Half the rotors of our six-rotor camera drone turn clockwise, seen from above. This is their propeller; 3,000 a year, and owners will break some.

- Seat: a flat motor top 24 mm across, taken as z = 0. A 3.95 mm shaft end stands 5.5 mm out of it. Two M3 threads lie 12 mm apart, either side of the shaft. A 1.5 mm washer goes on top and should still be centred by the shaft. All six motors have this seat; the other three carry the mirrored propeller.
- Room: the neighbouring rotor's axis is 460 mm away and carries the same diameter.
- Duty: 9.6 N in hover at about 3,450 rpm, 23 N at 5,300 rpm. The motor gives 0.4 N m continuously and 0.56 at peak.
- Outdoors, -10 to 50 °C.

Cost matters more than the last few grams.

A low price for a part that gets broken points to moulding, in glass-filled nylon for stiffness. Two blades of 220 mm radius leave 20 mm to the neighbour.

The hub is 24 mm across and 4 mm thick, so the shaft still reaches through the washer. A 4.1 mm hole centres it.

The blade angle falls from 20° at 50 mm radius to 6° at the tip. The chord peaks at 38 mm near 65 mm radius and tapers outward, where speed does the work. Thickness runs from 3.2 mm at the root to 1 mm, and the edges stay 0.9 mm thick so that the nylon fills them.

The narrow root is the weak place. At 15 mm radius the chord is 14 mm. At full thrust, 11.5 N a blade acting near 154 mm would bend it to about 120 MPa. Spin straightens the blade and relieves part of this; how much has to be shown by a spin test.

Either hand fits any motor, and the wrong one pushes down at take-off. So the top of each blade carries "CW" near 50 mm radius, in letters 5 mm high and raised 0.3 mm, which an owner can match with the propeller that comes off. With the mark on both blades, one broken blade doesn't take it away, and the balance stays. The designer of the mirrored propeller is asked for "CCW" in the same place and size.

CAD program (FreeCAD, mm):

```python
"""Propeller CW."""

import FreeCAD as App
import Part
from FreeCAD import Vector
import math

CLEAR = {2: 2.4, 2.5: 2.9, 3: 3.4, 4: 4.5}
SHAFT_D = 4
PROP_R = 220
PROP_HUB_D = 24
PROP_HUB_T = 4
PROP_SCREWS = 12
BLADE_EDGE = 0.9
CAMBER = 0.035
BLADE = [(8, 16, 3.2, 0), (15, 14, 3.2, 0), (22, 15, 3.2, 6), (30, 23, 3, 14), (39, 32, 2.8, 19), (50, 37, 2.7, 20), (65, 38, 2.5, 19), (85, 37, 2.3, 15.5), (110, 34, 2.1, 12),
         (135, 30, 1.9, 10), (160, 26, 1.6, 8.5), (182, 22, 1.4, 7.5), (199, 19, 1.2, 6.5), (210, 17, 1.1, 6), (216, 14, 1, 6), (PROP_R, 9, 1, 6)]  # radius, chord, thickness, angle
PROP_PILOT = SHAFT_D + 0.1
MARK_R = 50
MARK_H = 0.3
LETTER_W = [(-3.2, 2.5), (-1.85, -2.5), (-0.85, -2.5), (0, 0.65), (0.85, -2.5), (1.85, -2.5), (3.2, 2.5), (2.2, 2.5), (1.35, -0.65), (0.5, 2.5), (-0.5, 2.5), (-1.35, -0.65), (-2.2, 2.5)]
Z_AXIS = Vector(0, 0, 1)


def polar(radius, angle):
    return radius * math.cos(math.radians(angle)), radius * math.sin(math.radians(angle))


def prop_screws():
    return [(-PROP_SCREWS / 2, 0), (PROP_SCREWS / 2, 0)]


def blade_point(station, along, rise, hand):
    """A point of a blade's section: along runs from -1 at the trailing to 1 at the leading edge, rise is over the camber line."""
    radius, chord, _, angle = station
    height = CAMBER * chord * (1 - along ** 2) * min(angle / 6, 1)
    y, z = polar(along * chord / 2, angle)
    return Vector(radius, hand * y, PROP_HUB_T / 2 + z + height + rise)


def spline(points):
    curve = Part.BSplineCurve()
    curve.interpolate(points)
    return curve.toShape()


def blade_section(station, hand):
    upper, lower = ([blade_point(station, a, side * (BLADE_EDGE if a else station[2]) / 2, hand) for a in (-1, 0, 1)] for side in (1, -1))
    return Part.Wire([spline(upper), Part.makeLine(upper[2], lower[2]), spline(lower[::-1]), Part.makeLine(lower[0], upper[0])])


def propeller_blank(hand):
    outside = [(0, 0), (PROP_HUB_D - 0.2, 0), (PROP_HUB_D, PROP_HUB_T / 2), (PROP_HUB_D - 0.2, PROP_HUB_T), (0, PROP_HUB_T), (0, 0)]
    profile = Part.Face(Part.makePolygon([Vector(0, d / 2, z) for d, z in outside]))
    hub = profile.revolve(Vector(0, 0, 0), Z_AXIS, 360)
    blade = Part.makeLoft([blade_section(station, hand) for station in BLADE], True, False, False, 8)
    return hub.multiFuse([blade, blade.rotated(Vector(0, 0, 0), Z_AXIS, 180)])


def propeller(hand):
    prop = propeller_blank(hand)
    for (x, y), d in [((0, 0), PROP_PILOT), *[(at, CLEAR[3]) for at in prop_screws()]]:
        prop = prop.cut(Part.makeCylinder(d / 2, PROP_HUB_T + 2, Vector(x, y, -1)))
    return prop


def hand_mark():
    """The letters CW over both blades, 5 high in strokes 1 wide."""
    height = 10
    center = Vector(MARK_R - 3.5, 0, 0)
    letter_c = Part.makeCylinder(2.5, height, center).cut(Part.makeCylinder(1.5, height, center))
    letter_c = letter_c.cut(Part.makeBox(3, 2, height, center - Vector(0, 1, 0)))
    points = [Vector(MARK_R + 2.9 + x, y, 0) for x, y in LETTER_W]
    letter_w = Part.Face(Part.makePolygon(points + points[:1])).extrude(Vector(0, 0, height))
    letters = [letter_c, letter_w]
    return letters + [letter.rotated(Vector(0, 0, 0), Z_AXIS, 180) for letter in letters]


def make_propeller_cw():
    plain = propeller(-1)
    raised = plain.translated(Vector(0, 0, MARK_H))  # the letters end on this copy's top, so that they follow the blade
    marks = [letter.common(raised) for letter in hand_mark()]
    return plain.multiFuse(marks)


result = make_propeller_cw()
Part.show(result)
```
